Two of these fixed radial pins hold a clamp rod at constant height while it turns, then guide it as it slides; the yearly need is 8,000. Distances are from the rod's axis. The rod is 15.96 mm across, with a ring groove 3.35 mm wide whose floor is at 5.7 mm, and keyways 3.45 mm wide with floors at 5.8 mm. The pin sits in a 5 mm hole in an aluminium cover from 9 to 19.1 mm, where a flat rebate begins; a ledge there lies 2.75 mm to one side of the pin's axis, and the housing's wall at 21 mm closes the space. A jammed swing puts up to 628 N on each pin, along the rod. Everything is greased once.

The tip slides in a groove in one position and along a keyway in the other, so a square nose suits both: flat faces bear in each. It is 3.2 mm square with R0.25 corners, and its tip stands 6.3 mm from the axis, clear of both floors.

The groove's side meets the nose over 1.7 mm. With 1.36 mm from the middle of that to the nose's root, the jam load gives 628 × 1.36 / (3.2³ / 6) = 156 MPa.

At 8,000 a year cold heading forms nose and head without cutting; only the head is trimmed. The 16MnCr5 is then case hardened against wear, and the 4.96 mm shank is ground centreless.

The 7 mm head is 1.5 mm thick and rests on the rebate. Its flats, 5.4 mm apart, lie under the ledge and keep the nose square to the groove. The housing's wall traps the head, so the pin needs no thread or press fit.

CAD program (CadQuery, mm):

```python
"""Track pin. From its tip. Its square nose lies flat in the ring groove, and then in a keyway."""

import cadquery as cq

SLIP = 0.04
PIN_HOLE = 5
PIN_D = PIN_HOLE - SLIP
KEY_W, KEY_L, KEY_TIP, KEY_R = 3.2, 2.2, 6.3, 0.25  # the square nose, its tip from the rod's axis, and its corners
PIN_HEAD_D, PIN_HEAD_T, PIN_HEAD_FLATS, PIN_SEAT = 7, 1.5, 5.4, 19.1  # a flat under the cover's ledge keeps the nose square
TRACK_PIN_L = PIN_SEAT + PIN_HEAD_T - KEY_TIP

pin = (
    cq.Workplane("XY")
    .rect(KEY_W, KEY_W)
    .extrude(KEY_L)
    .edges("|Z")
    .fillet(KEY_R)
)
rod = cq.Workplane("XY", origin=(0, 0, KEY_L)).circle(PIN_D / 2).extrude(TRACK_PIN_L - KEY_L)
head_plane = cq.Workplane("XY", origin=(0, 0, TRACK_PIN_L))
head = (
    head_plane.circle(PIN_HEAD_D / 2)
    .extrude(-PIN_HEAD_T)
    .intersect(cq.Workplane("XY").rect(PIN_HEAD_FLATS, PIN_HEAD_D + 1).extrude(TRACK_PIN_L + 1))
)

result = pin.union(rod).union(head)
```
